We need 1,600 of these a year, four to a machine. Each is an axle on the side of a small aluminium block that a mechanism moves forward and down, about a second a stroke. It carries two loose plastic rollers side by side, each 8 mm in diameter and 4 mm wide with a 5.0 mm bore.

All distances run outward from the block's side face. The hole in the block is reamed to 4.00 mm and is 15.4 mm deep. The inner roller works from 0.4 to 4.4 mm, in a slotted plate. The outer one works from 4.7 to 8.7 mm: on an open shelf at the two front places, and at the two rear ones in a groove 8.1 mm wide whose floor lies at 10.3 mm. Nothing may touch that floor.

Design for 85 N on the inner roller and 60 N on the outer one, across the axle. The rollers are greased, must turn freely and must not come off. They are put on from outside, when the block already sits between its plates.

The rollers go on last and from outside, so one headed pin pressed in through both of them does the whole job. I turn it from 303 stainless, which cuts freely and doesn't rust beside the grease.

- **Journal:** 4.94 mm in diameter, 0.06 mm under the rollers' bore. It is 8.8 mm long, which leaves two 4 mm rollers 0.8 mm of side play in all.
- **Shank:** 4.03 mm in diameter, 0.03 mm over the hole, and 6.2 mm long with a tapered tip to start it. The step up to the journal lands on the block's face, so pressing can't pinch the rollers.
- **Head:** 7 mm in diameter, wide enough to hold the rollers and narrower than the 8.1 mm groove. At 1 mm thick it ends at 9.8 mm, 0.5 mm short of the floor.

Bending is worst where the shank enters the block. Even if both loads add up, it is (60 x 6.7 + 85 x 2.4) / 6.4 mm³ = 95 MPa, under half of this steel's yield.

CAD program (FreeCAD, mm):

```python
"""Long pin."""

import FreeCAD as App
import Part
from FreeCAD import Vector

PIN_D, PIN_PRESS, JOURNAL_D, PIN_PLAY, PIN_HEAD = 4, 0.03, 5, 0.06, (7, 1)
LONG_PIN = (8.8, 15)


def turned(*profile):
    """The solid that a profile of (radius, z) sweeps about z."""
    points = [Vector(r, 0, z) for r, z in profile]
    face = Part.Face(Part.makePolygon(points + points[:1]))
    return face.revolve(Vector(0, 0, 0), Vector(0, 0, 1), 360)


def headed_pin(journal, length):
    """Pressed into a reamed hole up to its shoulder; two rollers turn under its head. z runs outward from the head's underside, so the block's side face lies at z = -journal."""
    r, running, (head, thick) = (PIN_D + PIN_PRESS) / 2, (JOURNAL_D - PIN_PLAY) / 2, PIN_HEAD
    return turned((0, thick), (head / 2, thick), (head / 2, 0), (running, 0), (running, -journal),
                  (r, -journal), (r, 0.5 - length), (r - 0.3, -length), (0, -length))


result = headed_pin(*LONG_PIN)
Part.show(result)
```
